A switchgear cabinet of 550 kg stands on four separate plinth corners, and each corner needs a top to which the cabinet is bolted. Measured from the cabinet's two outer faces, the corner's steel walls have their inner faces at 1.5 mm, and two returns, 15 mm deep, have theirs at 76.5 mm. The top must end flush with these walls. On it stands the cabinet's foot block, 45 x 45 mm from the same two faces, with an M12 thread at 32.5 / 32.5 mm; the bolt comes from below. We need 2400 a year, for dry rooms.

A corner carries 550 x 9.81 / 4 = 1350 N. The foot block also overlaps the top edges of the walls, so this piece mainly has to hold the bolt.

I make it a flat plate, laser cut from 3 mm mild steel, which welds readily to the walls and is painted with them. At 75 x 75 mm it touches both walls and both returns, so it locates itself for welding and squares the bent corner. Radii of 2 mm keep its corners out of the walls' bends.

The hole is 13.5 mm, which gives the M12 bolt 0.75 mm all round to find its thread. The bolt's head lies wholly under the foot block, so tightening squeezes the plate and does not bend it. That is why 3 mm is enough without a rib.

The part in OpenSCAD (millimetres):

```openscad
// Plinth head.

$fn = 96;

ANCHOR_IN = 32.5;
PLINTH_LEG = 80;
PLINTH_PROUD = 1;
PLINTH_T = 2.5;
SOLE_T = 3;
CORNER_R = 2;
hole = 13.5;  // clearance for M12
eps = 0.01;

start = PLINTH_T - PLINTH_PROUD;
end = PLINTH_LEG - PLINTH_PROUD - PLINTH_T;

module rounded_square(size, r) {
    offset(r) offset(delta = -r) square(size);
}

difference() {
    translate([start, start, 0])
        linear_extrude(SOLE_T)
            rounded_square(end - start, CORNER_R);
    translate([ANCHOR_IN, ANCHOR_IN, -eps])
        cylinder(d = hole, h = SOLE_T + 2 * eps);
}
```
